- Protects the tip of a drone's arm and is one of its feet. 12,000 a year.
- Datum: the motor's axis, distances outward along the arm; heights from the arm's underside.
- The arm is 3.5 mm thick. It is 13.0 mm wide at 6.3 mm out, 13.7 mm at its ears near 9 mm, and tapers to a rounded tip at 17 mm.
- The foot must touch the ground 7.5 mm below the arm's underside.
- The motor's base on top of the arm reaches 6.1 mm out, and screw heads below it 6.0 mm. The motor's bell, 20.4 mm across, spins from 3.4 mm above the arm's top face.
- Takes landings of a 0.4 kg aircraft, and knocks against branches and ground at the tip.
- It must stay on in a crash, yet a pilot should be able to replace it.

It has to give on impact and stretch over the arm's ears, so I mould it in polyurethane. The pocket's mouth is 13.1 mm wide. It slips over the 13.7 mm ears and closes behind them, 0.3 mm a side. Toward the tip the pocket also narrows in height to 3.3 mm and grips the 3.5 mm arm.

The guard starts 6.3 mm out, just clear of the motor's base and screws. Its top is 1.3 mm above the arm, which leaves 2.1 mm under the spinning bell. Ahead of the tip there are 2.4 mm of rubber.

The sole is 11 mm wide at its inner end and narrows outward with the arm. A solid foot would be a thick lump that cools slowly, so four slots core it out and leave five ribs. Pocket and slots all run along the arm, so one core forms them and the mould needs no slides. It parts at the widest section.

The part in FreeCAD (millimetres):

```python
"""Arm guard. x runs outward along the arm from the motor's axis; z = 0 lies 2 mm (PLATE) below the arm's underside."""

import math

import FreeCAD as App
import Part
from FreeCAD import Vector

PLATE = 2
ARM = 3.5
SHANK = [(-11, 4, 10), (-5.5, 6.8, 5), (3, 6.8, 5), (6.3, 6.5, 3), (9, 6.9, 1.5), (17, 1.6, 1.5)]
STANCE = 5.5  # the sole lies this far below z = 0, which is 7.5 mm below the arm's underside
GUARD = [(6.3, 7.6, 6.6, 0.9, 0.4, 6), (9, 8.1, 6.8, 0.6, -STANCE, 5.5), (15, 4.9, 6.6, 0.7, 0.2 - STANCE, 1.8), (18.2, 2.7, 6.4, 1, -0.2, 1.2), (19.4, 1, 5.8, 1.5, 1, 0.5)]
GUARD_GRIP = 0.1
GUARD_SLOT, GUARD_SLOT_PITCH, GUARD_SLOT_Z, GUARD_SLOT_ENDS = (1.1, 3.6), 2.2, -2.4, (10.7, 14, 14, 10.7)
DRAFT = 0.6


def section(x, points):
    """A closed outline of (y, z) points, across the arm at x."""
    corners = [Vector(x, y, z) for y, z in points]
    return Part.makePolygon(corners + corners[:1])


def rectangle(x, y, z, width, height):
    """A rectangle across the arm at x, centred on (y, z)."""
    w, h = width / 2, height / 2
    return section(x, [(y - w, z - h), (y + w, z - h), (y + w, z + h), (y - w, z + h)])


def guard_pocket():
    """The room for the arm's tip; it narrows toward the tip, where it grips."""
    (neck, neck_width, _), (ear, ear_width, _), (tip, tip_width, _) = SHANK[-3:]
    rows = [(neck, neck_width + 0.05, 0), (ear, ear_width - GUARD_GRIP, 0.03), (tip, tip_width, GUARD_GRIP)]
    wires = [rectangle(s, 0, PLATE + ARM / 2, 2 * half_width, ARM - 2 * grip) for s, half_width, grip in rows]
    return Part.makeLoft(wires, True, True)


def guard_slots():
    """They core the foot out, and leave five ribs on its inner ramp."""
    slots = []
    start = GUARD[0][0]
    width, height = GUARD_SLOT
    for k, end in enumerate(GUARD_SLOT_ENDS):
        y = (k - (len(GUARD_SLOT_ENDS) - 1) / 2) * GUARD_SLOT_PITCH
        inset = (end - start) * math.tan(math.radians(DRAFT))
        wires = [
            rectangle(start, y, GUARD_SLOT_Z, width, height),
            rectangle(end, y, GUARD_SLOT_Z, width - 2 * inset, height - 2 * inset),
        ]
        slots.append(Part.makeLoft(wires, True, True))
    return Part.makeCompound(slots)


sections = []
for s, wide, top, shoulder, sole, sole_wide in GUARD:
    edge = min(0.7, wide / 2)
    half = [(sole_wide, sole), (wide, shoulder), (wide, top - edge), (wide - edge, top)]
    sections.append(section(s, half + [(-t, z) for t, z in reversed(half)]))
guard = Part.makeLoft(sections, True, True)
guard = guard.cut(guard_pocket())
guard = guard.cut(guard_slots())

result = guard
Part.show(result)
```
